Three small levers on the front plate of the table's feed box choose the feed rate. This part is the hub that joins one lever to its shaft, 600 a year.

The shaft is 9.95 mm and stands 9 mm out of the plate. The hub must come off it from the front and run 0.2 mm clear of the plate. The lever's 6.03 mm shank, 6 mm long, is pressed in. It leans 11 degrees away from the plate and ends 52 mm from the axis.

Each lever has two positions, 60 degrees apart. Seen from the front, anticlockwise from the lever's first position, the plate has a stop pin at 120 degrees on a 10.5 mm radius, 4 mm high. It is a 3 mm slotted spring pin, ISO 8752, whose free end springs open toward 3.3 to 3.5 mm. At 270 degrees, on 13.5 mm, is an M8 ball plunger, its nose flush with the plate: ball 4.5 mm, standing out 1.3 mm, 36 to 60 N. The lever swings anticlockwise. Hands push with up to 50 N; coolant splashes the front.

One hub has to hold the lever, stop it and make it click. I turn it from C45 and chrome it, since it is handled and gets wet.

Its back does most of the work. A curved groove gives the stop pin 60 degrees of travel and leaves 0.5 mm beyond the pin's tip. It is 3.6 mm wide for the pin's sprung end: 3.05 mm, a running fit on a plain 3 mm pin, would be up to 0.45 mm too narrow and bind. The sprung end has 0.05 to 0.15 mm to spare on each side, so the lever can go up to 0.8 degrees past its click before the pin stops it. The lever's push ends here, with 50 × 52 / 10.5 = 250 N on the pin. Its torque does not go on into the shaft, which takes only a side load of up to about 280 N. Two 90 degree dimples, 60 degrees apart, catch the ball. At 60 N it takes about 60 × 13.5 / 52 = 16 N at the lever's end to leave one.

The flange is 36 mm across because the plunger's thread reaches out to 17.5 mm from the axis, and this covers it. In front of the flange the hub is 28 mm, and it ends 13 mm from the plate.

The 10 mm bore is blind and ends 1 mm beyond the shaft's tip. An M5 set screw opposite the lever grips the shaft and lets the hub come off.

The model, in OpenSCAD:

```openscad
// Selector.

$fn = 96;

eps = 0.01;

RUN = 0.05;
SHIFT_SWING = 60;
SHIFT_STOP_R = 10.5;
END_PLAY = 0.2;
STOP_GROOVE = 4.5;
SELECTOR_SHAFT = [10, 44, 9, 3];
SELECTOR_ROD = [6.35, 40, 6, 0];
PLUNGER = [8, 16, 4.5, 1.3];
DETENT_R = 13.5;
DIMPLE = PLUNGER[3] + PLUNGER[2] / 2 * (sqrt(2) - 1);

function polar(r, angle) = [r * cos(angle), r * sin(angle)];

// A flanged hub, with a chamfer at both ends.
module hub_body(lead = 1) {
    rotate_extrude()
        polygon([
            [0, END_PLAY],
            [18 - lead, END_PLAY],
            [18, END_PLAY + lead],
            [18, 3],
            [14, 3],
            [14, 13 - lead],
            [14 - lead, 13],
            [0, 13]
        ]);
}

module selector_screw() {
    translate([RUN / 2 - 13, 0, 6.5])
        rotate([0, -90, 0])
            translate([0, 0, -10])
                cylinder(d = 5, h = 12);
}

// Countersinks for the ball of a plunger.
module hub_dimples(swing) {
    for (turn = [0, swing])
        translate(polar(DETENT_R, 270 - turn))
            cylinder(r1 = DIMPLE, r2 = 0, h = DIMPLE);
}

// A pin in this groove ends a lever's swing.
module stop_groove(swing, r = SHIFT_STOP_R) {
    width = 3.6;  // the spring pin's free end opens to as much as 3.5
    start = 90 - swing / 2;
    end = 90 + swing / 2;
    steps = 32;
    linear_extrude(STOP_GROOVE) {
        polygon(concat(
            [for (i = [0 : steps]) polar(r + width / 2, start + swing * i / steps)],
            [for (i = [0 : steps]) polar(r - width / 2, end - swing * i / steps)]
        ));
        for (angle = [start, end])
            rotate(angle)
                translate([r, 0])
                    circle(d = width);
    }
}

// beyond: how far the hole goes past the shank; in a slim hub it runs out into the bore.
module lever_seat(sizes, beyond = 1) {
    bar = sizes[0];
    shank = sizes[2];
    cylinder(d = round(bar + 0.7), h = 8);
    translate([0, 0, -shank - beyond])
        cylinder(d = shank, h = shank + beyond + eps);
}

module selector() {
    difference() {
        hub_body();
        cylinder(d = SELECTOR_SHAFT[0], h = SELECTOR_SHAFT[2] + 1);
        selector_screw();
        translate([12.5, 0, 8])
            rotate([0, atan2(1, 0.2), 0])
                lever_seat(SELECTOR_ROD, 5);
        stop_groove(SHIFT_SWING);
        hub_dimples(SHIFT_SWING);
    }
}

selector();
```
